Job: a corner post of a bench saw's frame, holding an adjustable leg.

Datum is the bench surface and the outer side of the frame.

- The post leans inward by 7.5 degrees. Its foot starts at the frame's outer side at bench level, and its top ends level at 132 mm.
- One flank lies against the flat end of the frame, a mild steel member 40 mm high.
- A 30 x 30 mm square leg, 110 mm long, slides inside along the lean and is drawn out by up to 52 mm.
- An M8 clamping screw comes in from the outer side, 24 mm up along the post's middle line. It passes through one of the leg's 9 mm holes, which lie 13 mm apart, and presses on the leg's far wall. Its weld nut has a 10.5 mm collar.
- On one of the two posts, a 25 mm square tube ends against the same flank, its top level with the post's.
- If the saw rocks onto two legs, each carries about 450 N.
- Wet, gritty surroundings. Two per saw, 6,000 a year.

The leg sets the bore. Box tube of 35 x 35 x 2 mm has 31 mm inside, so a 30 mm leg slides with 0.5 mm on each side, enough for a coated leg with some grit on it. That holds only if the tube is ordered with its inner weld seam trimmed to 0.25 mm or less, as an untrimmed seam can fill the gap. Strength isn't in question: 450 N on 264 mm² of mild steel is under 2 MPa. Bending adds less than 5 MPa, as the leg stands 17.5 mm off the welded flank and its drawn-out foot about 9 mm out of line. Mild steel yields at 235 MPa. The 35 mm flank also takes the whole end of the 25 mm tube.

Both ends are sawn at 7.5 degrees, so the foot and the top lie level once the post leans. Along the lean it measures 132 / cos 7.5° = 133 mm. With the leg out by 52 mm, 58 mm of it is still held inside.

One 10.5 mm hole in the outer wall locates the weld nut. It lies 24 mm up the post's middle line, which is 26.3 mm from that wall's own lower edge. The post is welded to the frame and powder coated with it.

CAD program (CadQuery, mm):

```python
"""Near post, drawn upright. The origin is the middle of its foot, z runs along the post and -y is the outer side."""

from math import cos, radians, tan
import cadquery as cq

TUBE_WALL = 2
TUBE_R = 3
POST = 35
POST_LEAN = 7.5
NEAR_POST_H = 132
WING_SCREW_Z = 24
WELD_NUT_HOLE = 10.5


def post_length(height):
    return height / cos(radians(POST_LEAN))


w = POST
h = POST
length = post_length(NEAR_POST_H)
start = POST_LEAN
end = POST_LEAN

bore = (
    cq.Workplane("XY", origin=(0, 0, -h))
    .rect(w - 2 * TUBE_WALL, h - 2 * TUBE_WALL)
    .extrude(length + 2 * h)
    .edges("|Z")
    .fillet(TUBE_R - TUBE_WALL)
)

# Side view of the post between its two slanted ends
side = (
    cq.Workplane("YZ")
    .polyline(
        [
            (-h, -h * tan(radians(start))),
            (h, h * tan(radians(start))),
            (h, length + h * tan(radians(end))),
            (-h, length - h * tan(radians(end))),
        ]
    )
    .close()
    .extrude(w, both=True)
)

weld_nut_hole = (
    cq.Workplane("XZ", origin=(0, -POST / 2, WING_SCREW_Z))
    .circle(WELD_NUT_HOLE / 2)
    .extrude(-4)
)

result = (
    cq.Workplane("XY", origin=(0, 0, -h))
    .rect(w, h)
    .extrude(length + 2 * h)
    .edges("|Z")
    .fillet(TUBE_R)
    .cut(bore)
    .intersect(side)
    .cut(weld_nut_hole)
)
```
